The electronics of a coating machine sit in a 19-inch rack that is part of its welded steel frame. Design the upright that the front plates are screwed to; one stands at each side.
- The bay between the 40 mm square posts is 486 mm wide and 1334 mm high. The posts' corners have a 3 mm radius.
- It holds 30 units of 44.45 mm, centred on the bay's height. Each unit has two M6 screws a side, 31.75 mm apart and centred in the unit. The left and right screw lines are 465.1 mm apart.
- The plates are 3 mm thick. Their backs lie 6 mm behind the posts' front face.
- At least 450 mm must stay clear between left and right.
- Units up to 3.5 kg and 260 mm deep hang from their front plates alone, on screws 76 mm apart in height. Heavier ones have their own supports.
- Quantity: 40 a year.

Steel angle suits this job: one leg lies on the post and is welded to it, the other faces forward and takes the screws. It is S235, 16 x 16 x 3 mm, sawn to the bay's full 1334 mm, then drilled and tapped.

- Two 16 mm legs leave 486 - 32 = 454 mm clear, 4 mm more than asked.
- The screw line lies (486 - 465.1)/2 = 10.45 mm from the post. That leaves about 2.5 mm of metal outside each M6 thread, so the leg can't be much narrower.
- There are 60 threads, two for each unit. Their pattern is symmetrical about the middle, so the same piece turned end for end serves the other side.
- Three turns of thread in 3 mm are enough. A 3.5 kg unit with its weight 130 mm back pulls each of its two lower screws with 34 x 130 / 76 / 2 = 29 N.
- The rail starts 6 mm behind the post's face, so it lies on flat tube, clear of the corner radius.

CAD program (build123d, mm):

```python
"""Rack rail."""

from build123d import *

TUBE = 40
RACK_W = 566
RACK_TOP = 1494
BASE_Z = 80
BASE_TOP = BASE_Z + TUBE
BAY_W, BAY_H = RACK_W - 2 * TUBE, RACK_TOP - TUBE - BASE_TOP
U = 44.45
RACK_HOLES = 465.1
RACK_ROWS = [("Top strip", 1), ("Screen plate", 6), ("Gauge controller", 2), ("Blank 1U", 1), ("DC supply", 2), ("Blank 1U", 1), ("DC supply", 2),
             ("Blank 1U", 1), ("RF generator", 3), ("Blank 1U", 1), ("Blank 2U", 2), ("Blank 1U", 1), ("Heat controller", 2), ("Blank 5U", 5)]
RACK_UNITS = sum(n for _, n in RACK_ROWS)
ANGLE_T = 3
RAIL_LEG = 16
CUT = Mode.SUBTRACT


def corners(w, h, centre=(0, 0)):
    """Four points of a rectangle, or two if one side is nil."""
    return sorted({(centre[0] + i * w / 2, centre[1] + j * h / 2) for i in (-1, 1) for j in (-1, 1)})


def boss(d, z, at=((0, 0),), on=Plane.XY, mode=Mode.ADD):
    with BuildSketch(on.offset(z[0])) as outline, Locations(*at):
        Circle(d / 2)
    extrude(outline.sketch, z[1] - z[0], dir=on.z_dir, mode=mode)


def drill(d, z, at=((0, 0),), on=Plane.XY):
    boss(d, z, at, on, CUT)


def prism(points, z, on=Plane.XY, mode=Mode.ADD):
    with BuildSketch(on.offset(z[0])) as outline:
        Polygon(*points, align=None)
    extrude(outline.sketch, z[1] - z[0], dir=on.z_dir, mode=mode)


def rack_holes(units):
    return corners(RACK_HOLES, units * U - 12.7)


def angle_bar(wide, high, length):
    """Its corner lies on the y axis."""
    prism([(0, 0), (wide, 0), (wide, ANGLE_T), (ANGLE_T, ANGLE_T), (ANGLE_T, high), (0, high)], (-length / 2, length / 2), Plane.XZ)


RACK_THREADS = [((BAY_W - RACK_HOLES) / 2, (k - (RACK_UNITS - 1) / 2) * U + y) for k in range(RACK_UNITS) for _, y in rack_holes(1)[:2]]

with BuildPart() as rail:
    angle_bar(RAIL_LEG, RAIL_LEG, BAY_H)
    drill(6, (0, ANGLE_T), RACK_THREADS)

result = rail.part
```
